- A whip aerial has to hang clear of an aircraft's tail, on the right side. This part holds its socket.
- Datum: a 5 mm hole in the foam skin, whose wall is 6 thick.
- Socket axis: 14 behind, 16 outboard and 33 below the datum, pointing straight forward. The socket's threaded body is 6.35 across. The aerial's collar, 9 across, begins 4 ahead of that point.
- Skin section at the datum: a rounded oval 66 wide and 55 high (exponent 2.4), centred 13 above the datum.
- The tail's root fairing begins about 5 above the datum, and slopes down to about 3 above it at 14 ahead.
- The aerial weighs 10 g and reaches 92 forward. A hard landing of nearly 10 g makes that 1 N; a careless hand does more.
- Outdoors, 0 to 40 °C; 200 a year.

The socket sits off the skin in three directions, and the foot has to fit a curved flank, so I print it in PA12. The nylon is also invisible to the aerial's signal. The eye stands upright in the build and comes out round.

The pad is 2.4 thick, 32 long and 22 round the flank. It reaches about 14 below the hole but only 4 above, where its front end is trimmed to the tail fairing. That spreads a knock over soft foam and gives the glue its area. A 4.7 peg enters the hole by nearly 6 and fixes the position while the glue sets.

A round strut of 8 mm runs straight to the eye; 1 N hardly loads it, and the thickness is for hands. The eye is 11 across and 8 long, with a 6.5 bore for the 6.35 socket, which is glued in so that it can't turn or slide. In front of the eye a clearance of 9.6 is cut from the strut, so that the aerial's collar can turn as it is screwed on.

The model, in FreeCAD:

```python
"""Aerial mount. A strut from the right shell down to the telemetry aerial's socket.

x runs forward from the wing's leading edge, y toward the left wing, z up from the floor. The datum, the hole in the skin, lies at (-556, -30.1, 159).
"""

import math
import FreeCAD as App
import Part
from FreeCAD import Vector

FORE = Vector(1, 0, 0)
SEAM_DRAFT = 1.5  # of the fuselage's top and bottom, beside its seam
HULL_ROWS = [
    (-712, 151, 197, 23, 2, 3.6), (-690, 149.5, 198.5, 24.5, 2, 5), (-650, 148.5, 199.5, 26.5, 2.1, 6),
    (-560, 145, 200, 32.5, 2.4, 6), (-470, 136, 196, 38.5, 2.6, 6), (-412, 123, 185, 42, 2.8, 6), (-358, 110, 176, 46, 3, 6),
    (-295, 93, 178, 51, 3, 6), (-235, 85, 180, 53, 3, 6), (20, 85, 180, 53, 3, 6), (110, 84, 178, 52, 3, 6),
    (200, 84, 176, 50, 3.2, 6), (257, 86, 171, 45, 3.3, 6), (300, 91, 163, 38, 2.7, 6), (337, 96, 157, 31, 2.3, 6), (364, 99.5, 153.5, 27, 2, 6)]
AERIAL = Vector(-570, -46, 126)
AERIAL_PEG = (-556, 159)


def sin(degrees):
    return math.sin(math.radians(degrees))


def cos(degrees):
    return math.cos(math.radians(degrees))


def tan(degrees):
    return math.tan(math.radians(degrees))


def peg(start, way, d, length):
    """A cylinder from start along way."""
    return Part.makeCylinder(d / 2, length, start, way)


def faired(rows, x):
    """The row at x, on curves through the rows that never overshoot them."""
    rates = [[(v - u) / (b[0] - a[0]) for u, v in zip(a, b)] for a, b in zip(rows, rows[1:])]
    slopes = [rates[0], *([2 * p * q / (p + q) if p * q > 0 else 0 for p, q in zip(a, b)] for a, b in zip(rates, rates[1:])), rates[-1]]
    k = min(max(sum(row[0] <= x for row in rows) - 1, 0), len(rows) - 2)
    h = rows[k + 1][0] - rows[k][0]
    t = (x - rows[k][0]) / h
    return [(1 + 2 * t) * (1 - t) ** 2 * a + t * (1 - t) ** 2 * h * p + t * t * (3 - 2 * t) * b + t * t * (t - 1) * h * q
            for a, b, p, q in zip(rows[k], rows[k + 1], slopes[k], slopes[k + 1])]


def spline(points, first, last):
    """A cubic spline that passes the points at parameters 0, 1, 2 and so on, with these derivatives at its ends."""
    n = len(points) - 1
    rates, gains = [first], [0]
    for i in range(1, n):
        gain = 1 / (4 - gains[-1])
        rates.append(((points[i + 1] - points[i - 1]) * 3 - rates[-1]) * gain)
        gains.append(gain)
    rates.append(last)
    for i in range(n - 1, 0, -1):
        rates[i] = rates[i] - rates[i + 1] * gains[i]
    inner = [points[i] * 2 - points[i + 1] + (rates[i] * 2 + rates[i + 1]) * (1 / 3) for i in range(1, n)]
    poles = [points[0], points[0] + first * (1 / 3), *inner, points[n] - last * (1 / 3), points[n]]
    curve = Part.BSplineCurve()
    curve.buildFromPolesMultsKnots(poles, [4] + [1] * (n - 1) + [4], [float(i) for i in range(n + 1)], False, 3)
    return curve.toShape()


def hull_points(x, inset=0, start=0):
    """The left half of the section at x as (y, z), from top to bottom, inset from the outside. Top and bottom lean away from the seam, for draft."""
    _, low, high, wide, n, _ = faired(HULL_ROWS, x)
    mid, half, wide = (low + high) / 2, (high - low) / 2 - inset, wide - inset
    points = []
    for angle in range(0, 181, 15):
        r = (abs(cos(angle)) ** n + abs(sin(angle)) ** n) ** (-1 / n)
        y = start + (wide - start) * r * sin(angle)
        points.append((y, mid + (half - y * tan(SEAM_DRAFT)) * r * cos(angle)))
    return points


def half_width(x, z):
    _, low, high, wide, n, _ = faired(HULL_ROWS, x)
    return wide * (1 - (abs(z - (low + high) / 2) / ((high - low) / 2 - 0.7 * wide * tan(SEAM_DRAFT))) ** n) ** (1 / n)


def hull_section(x, inset, start):
    points = [Vector(x, y, z) for y, z in hull_points(x, inset, start)]
    step = points[1].y - points[0].y
    lean = -step * tan(SEAM_DRAFT)
    curve = spline(points, Vector(0, step, lean), Vector(0, -step, lean))
    return Part.Wire([curve, Part.makeLine(points[-1], points[0])])


HULL_STATIONS = [HULL_ROWS[0][0] + k * (HULL_ROWS[-1][0] - HULL_ROWS[0][0]) / 44 for k in (0, 0.5, *range(1, 44), 43.5, 44)]  # half steps keep the ends fair


def right_loft(sections):
    """The mirror image, on the right, of a solid through sections of the left half."""
    return Part.makeLoft(sections, True, False, False, 8).mirror(Vector(0, 0, 0), Vector(0, 1, 0))


def hull():
    """The right half of the fuselage's whole outside."""
    return right_loft([hull_section(x, 0, -1) for x in HULL_STATIONS])


def hull_between(x0, x1, inset):
    """A short length of the hull's right half, inset."""
    return right_loft([hull_section(x0 + k * (x1 - x0) / 4, inset, -2) for k in range(5)])


x, z = AERIAL_PEG
y = -half_width(x, z)
foot, eye = Vector(x, y + 4, z - 2), AERIAL + Vector(0, 0, 4)

mount = Part.makeBox(32, 18, 22, Vector(x - 18, y - 5, z - 18))
mount = mount.makeFillet(3, [e for e in mount.Edges if e.BoundBox.YLength > 17])
mount = mount.common(hull_between(x - 22, x + 18, -2.4))
mount = mount.fuse(peg(foot, eye - foot, 8, (eye - foot).Length))
mount = mount.fuse(peg(AERIAL - Vector(4, 0, 0), FORE, 11, 8)).removeSplitter()
mount = mount.cut(peg(AERIAL + Vector(4, 0, 0), FORE, 9.6, 8))
mount = mount.cut(hull())
mount = mount.fuse(peg(Vector(x, y - 1.6, z), Vector(0, 1, 0), 4.7, 7.5))
mount = mount.cut(peg(AERIAL - Vector(8, 0, 0), FORE, 6.5, 16))  # SMA socket

result = mount.removeSplitter()
Part.show(result)
```
